This 609 mm long housing carries everything in a ceiling-hung, hosed-down LED lamp, sheds about 20 W into air of up to 40 °C, and is needed 5,000 times a year. With y from the centre plane and h from the caps' back, it takes a flat LED carrier 94.4 mm wide with its underside at h 43 and ten M3 screws at x 0, ±135, ±270, y ±39.5; a driver below that, 40 mm wide, down to h 22; a diffuser with legs at |y| 50 to 52.5 standing on h 43 and toes out to 56 at h 46.5 to 49; a 2 mm wide bead of sealant between each leg and the housing's lip; 4.2 mm tapping screws in each end at (±14.5, 16) and (±46.5, 38.5), which hold inner plates that press 8 mm silicone pads onto the cut ends of housing and diffuser; and an M4 outside earth screw. End caps lap 4 mm over it and admit half-corners (43.8, 2), (60, 30.6), (61, 49.5), while two M6 bolts, movable along its back, hold supports against it at h -4 and each pull with up to 105 N.

Every lengthwise interface keeps one section, so the body is extruded in 6063-T6, sawn, milled, drilled, tapped and powder coated. The tapped holes and the earth screw's seat must be masked from the powder, which would insulate the housing from earth. The aluminium wall is 3 mm, down to 1.8 mm behind the flutes, and also spreads the heat; four shallow flutes run along each side.

Shelves at h 43 carry the carrier and are 4.5 mm thick where tapped. Beside them a low fence and an overhanging lip form the diffuser's groove, with 0.6 mm of play above the toe and 0.3 mm sideways, so it still slides after coating. Screw ports of 3.3 mm bore run the full length and need no drilling; a 1.7 mm slit opens each, so the extrusion die has no closed core.

The bolt slot sits in a rail outside the sealed wall. At 10.5 mm wide it stops M6 heads from turning, and its 2.5 mm lips overhang only 1.95 mm, so 105 N hardly bends them. The rail stops 3 mm short of the caps so that it drains. The earth screw's hole ends blind in a port's stem.

CAD program (FreeCAD, mm):

```python
"""Body, drawn with its back down; in use it hangs with its back up."""

import math

import FreeCAD as App
import Part
from FreeCAD import Vector

HALF_WIDTH, HEIGHT = 63, 88
CORNERS = [(45, 0), (62, 30), (HALF_WIDTH, 50), (46, 81), (25, HEIGHT)]  # one side of the cap's mouth
CORNER_RADII, LEAST_RADIUS = [5, 12, 12, 12, 15], 2.5
INSET = 3  # body, pads and inner plates lie so far inside the cap's outline
BODY_LENGTH, RIM_H, TIP_RADIUS = 609, 56.5, 0.5
FLUTES_H, FLUTE_D, FLUTE_DEPTH = [35, 40.5, 46, 52.5], 3, 1.2
BODY_WALL = 3
WEB = 2
PLAY = 0.3
TOE_PLAY = 0.6  # between each toe of the diffuser and its lip, so that it slides in the coated groove
SHELF_Y, SHELF_H, SHELF, FENCE_H = 35, 43, 4.5, 48
SLOT_MOUTH, SLOT_WIDTH, SLOT_HEIGHT, SLOT_LIP = 6.6, 10.5, 4.5, 2.5  # keeps ISO 4017 M6 heads from turning, also when coated
DRAIN = 3  # between each end of the rail and the cap
PORTS, PORT_D, PORT_WALL, PORT_SLIT, STEM = [(14.5, 16), (46.5, 38.5)], 3.3, 2.5, 1.7, 7  # for 4.2 tapping screws
BOND_AT, BOND_THREAD, BOND_DRILL = (280, PORTS[0][0]), 8.2, 9.4  # the outside earth terminal, for 4 mm2
RAIL_WIDTH, RAIL_H = SLOT_WIDTH + 2 * BODY_WALL, INSET - SLOT_HEIGHT - SLOT_LIP
LEG_Y = 52.5
DIFFUSER_WALL, TOE, TOE_TOP = 2.5, 3.5, 49
BEAD = 2  # width of each long seal, a bead of sealant that shears as the diffuser grows
LIP_Y = LEG_Y + BEAD
FENCE_Y = LEG_Y - DIFFUSER_WALL - PLAY - WEB
LAP = 4
BOARD_SCREWS = [(k * 135, 0) for k in range(-2, 3)]
CARRIER_SCREW_Y = 39.5
CARRIER_SCREWS = [(x, side * CARRIER_SCREW_Y) for x, y in BOARD_SCREWS for side in (1, -1)]
M4_CORE = 3.3
SLICE = 1  # the section is worked out on a slice of this thickness


def both_sides(half):
    """The places of one side, then their mirror images, in order round the section."""
    return [*half, *((-y, h) for y, h in reversed(half))]


def outline(inset):
    """A slice of the faceted section, so far inside the cap's mouth."""
    corners = [Vector(0, y, h) for y, h in both_sides(CORNERS)]
    arcs = []
    for i, radius in enumerate(CORNER_RADII + CORNER_RADII[::-1]):
        radius = max(radius - inset, LEAST_RADIUS)
        corner = corners[i]
        back = (corners[i - 1] - corner).normalize()
        ahead = (corners[(i + 1) % len(corners)] - corner).normalize()
        centre = corner + (back + ahead) * ((inset + radius) / back.cross(ahead).Length)
        arcs.append((
            centre - (ahead - back * back.dot(ahead)).normalize() * radius,
            centre - (back + ahead).normalize() * radius,
            centre - (back - ahead * back.dot(ahead)).normalize() * radius,
        ))
    edges = []
    for i, arc in enumerate(arcs):
        edges.append(Part.Arc(*arc).toShape())
        edges.append(Part.LineSegment(arc[2], arcs[(i + 1) % len(arcs)][0]).toShape())
    return Part.Face(Part.Wire(edges)).extrude(Vector(SLICE, 0, 0))


def band(y0, y1, h0, h1):
    """A rectangle of the section, by its edges, and its mirror image."""
    right = Part.makeBox(SLICE, y1 - y0, h1 - h0, Vector(0, y0, h0))
    left = Part.makeBox(SLICE, y1 - y0, h1 - h0, Vector(0, -y1, h0))
    return right.fuse(left).removeSplitter()


def discs(places, radius):
    """Circles of the section, on both sides."""
    return Part.makeCompound([
        Part.makeCylinder(radius, SLICE, Vector(0, y, h), Vector(1, 0, 0))
        for y, h in both_sides(places)
    ])


def gap(edge, corner, inward, point):
    """How far a point lies from a line or arc, on the inward side, and in which direction."""
    if isinstance(edge.Curve, Part.Circle):
        ray = point - edge.Curve.Center
        sign = 1 if inward.dot(corner - edge.Curve.Center) > 0 else -1
        distance = sign * (ray.Length - edge.Curve.Radius)
        return distance, ray.normalize() * sign
    return (point - corner).dot(inward), inward


def round_kinks(wire, radius):
    """The wire of a section, with its sharp corners rounded."""
    axis = Vector(1, 0, 0)
    edges = wire.Edges
    ends = [[edge.valueAt(t) for t in edge.ParameterRange] for edge in edges]
    rounded = []
    for vertex in wire.Vertexes:
        corner = vertex.Point
        (i, j), (k, m) = [
            (n, end)
            for n in range(len(edges))
            for end in (0, 1)
            if (ends[n][end] - corner).Length < 1e-3
        ]
        away = []
        for n, end in ((i, j), (k, m)):
            near, far = edges[n].ParameterRange[end], edges[n].ParameterRange[1 - end]
            step = edges[n].valueAt(near + (far - near) * 0.01) - edges[n].valueAt(near)
            away.append(step.normalize())
        a, b = away
        if a.cross(b).Length < math.sin(math.radians(10)):
            continue
        inward_a = (b - a * a.dot(b)).normalize()
        inward_b = (a - b * a.dot(b)).normalize()
        # The centre lies one radius from both edges
        centre = corner
        for _ in range(20):
            gap_a, normal_a = gap(edges[i], corner, inward_a, centre)
            gap_b, normal_b = gap(edges[k], corner, inward_b, centre)
            along_a, along_b = normal_a.cross(axis), normal_b.cross(axis)
            centre = (
                centre
                + along_b * ((radius - gap_a) / along_b.dot(normal_a))
                + along_a * ((radius - gap_b) / along_a.dot(normal_b))
            )
        ends[i][j] = centre - normal_a * radius
        ends[k][m] = centre - normal_b * radius
        middle = centre - (normal_a + normal_b).normalize() * radius
        rounded.append(Part.Arc(ends[i][j], middle, ends[k][m]).toShape())
    for edge, (start, end) in zip(edges, ends):
        if isinstance(edge.Curve, Part.Circle):
            middle = edge.valueAt(sum(edge.ParameterRange) / 2)
            rounded.append(Part.Arc(start, middle, end).toShape())
        else:
            rounded.append(Part.LineSegment(start, end).toShape())
    return Part.Wire(Part.sortEdges(rounded)[0])


def body_section():
    skin, port_y = outline(INSET), PORTS[0][0]
    # Four flutes leave the ribs of each side
    flutes = []
    for h in FLUTES_H:
        line = Part.makeLine(Vector(SLICE / 2, 0, h), Vector(SLICE / 2, HALF_WIDTH, h))
        skin_y = line.common(skin).Edges[0].Length
        flutes.append((skin_y + FLUTE_D / 2 - FLUTE_DEPTH, h))
    section = skin.cut(outline(INSET + BODY_WALL))
    # A shelf on each side bears carrier and diffuser; it is thicker where it is tapped
    section = section.fuse(band(SHELF_Y, HALF_WIDTH, SHELF_H - WEB, RIM_H))
    section = section.fuse(band(SHELF_Y, PORTS[1][0], SHELF_H - SHELF, SHELF_H))
    section = section.common(skin)
    section = section.cut(band(0, HALF_WIDTH, RIM_H, HEIGHT))
    # The diffuser's groove lies between a lip and a low fence, which leaves the pad free to follow the leg
    section = section.cut(band(0, LIP_Y, SHELF_H, RIM_H))
    section = section.cut(band(0, LEG_Y + TOE + PLAY, SHELF_H, TOE_TOP + TOE_PLAY))
    section = section.fuse(band(FENCE_Y, FENCE_Y + WEB, SHELF_H, FENCE_H))
    # The bolt slot lies in a rail that stands on the back, outside the sealed wall
    section = section.fuse(band(0, RAIL_WIDTH / 2, RAIL_H, INSET))
    section = section.cut(band(0, SLOT_WIDTH / 2, RAIL_H + SLOT_LIP, INSET))
    section = section.cut(band(0, SLOT_MOUTH / 2, RAIL_H, INSET))
    # Screw ports: the lower ones stand on stems and open upward, the upper ones downward
    section = section.fuse(
        band(port_y - STEM / 2, port_y + STEM / 2, INSET + BODY_WALL, PORTS[0][1])
    )
    section = section.fuse(discs(PORTS, PORT_D / 2 + PORT_WALL))
    section = section.cut(discs(PORTS, PORT_D / 2))
    for (y, h), way in zip(PORTS, (1, -1)):
        section = section.cut(
            band(y - PORT_SLIT / 2, y + PORT_SLIT / 2, *sorted((h, h + way * 2 * PORT_WALL)))
        )
    section = section.cut(discs(flutes, FLUTE_D / 2)).removeSplitter()
    face = min(section.Faces, key=lambda f: f.CenterOfMass.x)
    return round_kinks(face.OuterWire, TIP_RADIUS)


body = Part.Face(body_section()).extrude(Vector(BODY_LENGTH, 0, 0))
body.translate(Vector(-BODY_LENGTH / 2, 0, 0))

# The rail ends short of the caps, so that its slot drains onto the back
for x in (BODY_LENGTH / 2, -BODY_LENGTH / 2):
    body = body.cut(
        Part.makeBox(
            2 * (LAP + DRAIN),
            2 * RAIL_WIDTH,
            INSET - RAIL_H,
            Vector(x - LAP - DRAIN, -RAIL_WIDTH, RAIL_H),
        )
    )
for x, y in CARRIER_SCREWS:
    body = body.cut(Part.makeCylinder(3 / 2, SHELF, Vector(x, y, SHELF_H - SHELF)))

# The outside earth screw ends blind in a stem
body = body.cut(Part.makeCylinder(4 / 2, BOND_THREAD, Vector(*BOND_AT, INSET)))
body = body.cut(Part.makeCylinder(M4_CORE / 2, BOND_DRILL, Vector(*BOND_AT, INSET)))

result = body.removeSplitter()
Part.show(result)
```
